Two live contact leaves have to move with a relay's steel armature yet stay insulated from it for 250 V: 4 mm over surfaces, 3 mm through air. The leaves are 5.5 x 0.3 mm strips, centred 11.1 to each side, with two 1.5 mm holes 6.2 and 11.2 below the hinge line. Two 2 x 5 mm semi-tubular rivets, 3.5 to each side and 8 below the hinge, fix this part to the 1.5 mm armature, with a 0.1 mm shim on the armature's far side. The frame's lugs stand 0.8 proud of the armature's front, down to 2 below the hinge. The room is 31 wide and 6.5 deep in front of the armature. Each leaf is pushed with 0.35 N, 15 mm below the part; plastics here must be V-0. Quantity: 500,000 a year.

Loose leaves would need screws and would shift, so I mould the block round both of them in V-0 PBT-GF30. Plastic flows through the leaves' holes and keys them. The mould parts along the leaves, and everything else lies along its pull.

The leaves stand 4.5 mm off the armature. That is the path over the block's surface, and it leaves 3.7 mm of air to the lugs. Skins of 1.4 mm cover each leaf front and back, so the block is 6.2 mm deep and 30.6 mm wide.

Only a foot as wide as the armature, 17.6 mm, reaches back to it. A pocket between the leaves takes the rivets' heads and leaves a web of 1.9 mm. Web, armature and shim make a grip of 3.5 mm, which leaves 1.5 mm of a 5 mm rivet to roll over on the steel side.

CAD program (CadQuery, mm):

```python
"""Carrier block. Origin on the hinge line. It is moulded round the roots of both leaves and through their key holes; its foot is riveted to the armature."""

import cadquery as cq

DRAFT = 0.6
CORNER_R = 0.3
SIDES = (-1, 1)
COLUMN = 11.1
FRAME_W = 17.6
ARM_T = 1.5
CARRIER_W, CARRIER_H, CARRIER_DOWN, CARRIER_SKIN, WEB_T = 30.6, 11, 8.7, 1.4, 1.9
STAND_OFF = 4.5  # from armature to leaf: over 4 of creepage, and over 3 of air to the lugs, for 250 V (IEC 61810-1)
RIVET_HOLE = 2.1
RIVET_X = 3.5
RIVET_DOWN = 8
LEAF_W, LEAF_T = 5.5, 0.3
KEY_D, KEY_PITCH = 1.5, 5
RIVETS = [(s * RIVET_X, -RIVET_DOWN) for s in SIDES]
KEYS = [s * KEY_PITCH / 2 - CARRIER_DOWN for s in SIDES]
LEAF_ROOT_Y = ARM_T + STAND_OFF + LEAF_T / 2


def rounded_block(y, width, height, depth, taper):
    """Drafted block with rounded corners, from y towards +y (or -y if depth is negative)."""
    profile = cq.Sketch().rect(width, height).vertices().fillet(1)
    return (
        cq.Workplane("XZ", origin=(0, y, -CARRIER_DOWN))
        .placeSketch(profile)
        .extrude(-depth, taper=taper)
    )


def carrier_pocket():
    """The room for the rivets' heads, between the leaves."""
    width = 2 * (COLUMN - CARRIER_SKIN) - LEAF_W - CORNER_R
    return rounded_block(ARM_T + WEB_T, width, CARRIER_H - 2 * CARRIER_SKIN, STAND_OFF, -DRAFT)


def make_leaf_root():
    """The straight root of a leaf, with its key holes, longer than the block is high."""
    return (
        cq.Workplane("XZ", origin=(0, LEAF_ROOT_Y, 0))
        .moveTo(0, -CARRIER_DOWN)
        .rect(LEAF_W, CARRIER_H + 2)
        .pushPoints([(0, z) for z in KEYS])
        .circle(KEY_D / 2)
        .extrude(LEAF_T / 2, both=True)
    )


block = rounded_block(ARM_T + STAND_OFF, CARRIER_W, CARRIER_H, LEAF_T + CARRIER_SKIN, DRAFT)
for width, height in ((CARRIER_W, -CARRIER_SKIN), (FRAME_W, -STAND_OFF)):
    block = block.union(rounded_block(ARM_T + STAND_OFF, width, CARRIER_H, height, DRAFT))
block = block.cut(carrier_pocket())

rivet_holes = cq.Workplane("XZ").pushPoints(RIVETS).circle(RIVET_HOLE / 2).extrude(-ARM_T - STAND_OFF)
block = block.cut(rivet_holes)

for s in SIDES:
    block = block.cut(make_leaf_root().translate((s * COLUMN, 0, 0)))

result = block
```
